- Rear side wall of the carriage that carries a panel saw's blades along the bed. Datum: x = 0 at the main blade's axis, z = 0 at the hall floor.
- Stands on a floor plate, top at z = 220, from x = -700 to 620; end plates close both ends up to z = 545.
- Hangs by rollers of 31 mm running radius on eccentric seats of 28 mm: two on a bar whose top is at z = 689, one under a ledge at z = 640. The eccentric collars are 22 mm long; a ring 50 mm across and 12 mm thick, welded on outside round each seat, makes it 32 mm deep.
- Scoring unit: M8 screws at x = -434 and -366, z = 612 and 662, reaching 16 mm in.
- Two guide bars' top brackets: M8 screws from outside at x = -218, -182, 492 and 528, z = 792.5.
- Room up to z = 900.
- Carries half of some 500 kg at 2.45 m/s. A shock absorber with a 30 mm nose meets either end at z = 770 with up to 28 kN.
- 20 a year.

The end stop sets the thickness. The absorber's nose meets the wall's bare edge, and at 20 mm the round nose touches about 550 mm², so 28 kN gives 51 MPa. The same 20 mm hold the scoring unit's M8 threads over their full 16 mm.

The wall is laser-cut from S235 plate, 1,320 x 605 mm, and reaches z = 825 to back the brackets. The two upper rollers sit at z = 689 + 31 = 720 and 1,070 mm apart, at x = -510 and 560, which keeps the carriage from pitching. The counter roller is between them at z = 640 - 31 = 609.

Welding to floor, ends and rings pulls the plate, so the roller seats are reamed afterwards, through ring and wall together. Three windows with 40 mm corners take out about 41 kg that the drive would otherwise have to accelerate. They stay below z = 545, clear of the band that carries the rollers and the stop.

The part in CadQuery (millimetres):

```python
"""Carriage rear."""

import cadquery as cq

CLEAR = {3: 3.4, 4: 4.5, 5: 5.5, 6: 6.6, 8: 9, 10: 11, 12: 13.5, 16: 17.5, 20: 22}  # ISO 273, medium


def grid(us, vs):
    return [(u, v) for u in us for v in vs]


def both(size):
    return (-size, size)


ROLLER_R = 31
ECCENTRIC = (28, 22)
GUIDE_D = 25
SEAT_CUT = 0.5
GUIDED = {25: (93, 44, 12, 34, 6, 20), 50: (148, 64, 20, 55, 8, 34), 125: (230, 140, 25, 80, 10, 103)}
GUIDED_YOKE = (5, 20)  # gap under the body, far face of the yoke
SCORER_BOLTS = (25, 75)
LEDGE = (45, 25)
GUIDE_LEDGE_Z = 640
WAY_GROOVE = (7, 0.5)
WAY_SEAT = LEDGE[1] - SEAT_CUT - WAY_GROOVE[1]
CARRIAGE_XS = (-700, 620)
CARRIAGE_T = 20
CARRIAGE_Z = 220
CARRIAGE_ROLLERS = grid((-510, 560), (GUIDE_LEDGE_Z + WAY_SEAT + GUIDE_D + ROLLER_R,))
CARRIAGE_COUNTER = (25, GUIDE_LEDGE_Z - ROLLER_R)
SLIDE_BARS = (-200, 510)
BAR_TOP = 780
BAR_BRACKET_T = 25
SCORER_AT = (-400, 812)
SCORER_SHELF_T = 15
SCORER_AXIS = 60
SHIFT_BASE_T = 18
SHIFT_TABLE_T = 12
SCORER_SHELF_Z = -SCORER_AXIS - SHIFT_TABLE_T - SHIFT_BASE_T
SCORER_CYLINDER_Z = SCORER_AT[1] + SCORER_SHELF_Z - SCORER_SHELF_T - GUIDED_YOKE[1]


def plate(u0, u1, v0, v1, thickness):
    """A flat rectangle, half of its thickness to each side of the XZ plane."""
    return (
        cq.Workplane("XZ", origin=(0, -thickness / 2, 0))
        .moveTo((u0 + u1) / 2, (v0 + v1) / 2)
        .rect(u1 - u0, v1 - v0)
        .extrude(-thickness)
    )


def shifted(points, du, dv):
    return [(u + du, v + dv) for u, v in points]


def guided_bolts(bore, rows):
    return grid(both(GUIDED[bore][5]), rows)


BRACKET_SCREWS = both(18)

x0, x1 = CARRIAGE_XS
part = plate(x0, x1, CARRIAGE_Z, 825, CARRIAGE_T)
for left, right in ((-630, -270), (-190, 170), (250, 550)):
    part = part.cut(plate(left, right, 285, 545, CARRIAGE_T).edges("|Y").fillet(40))

result = (
    part.pushPoints([*CARRIAGE_ROLLERS, CARRIAGE_COUNTER])
    .hole(ECCENTRIC[0])
    .pushPoints(shifted(guided_bolts(50, [-z for z in SCORER_BOLTS]), SCORER_AT[0], SCORER_CYLINDER_Z))
    .hole(8)
    .pushPoints(grid([bar + x for bar in SLIDE_BARS for x in BRACKET_SCREWS], (BAR_TOP + BAR_BRACKET_T / 2,)))
    .hole(CLEAR[8])
)
```
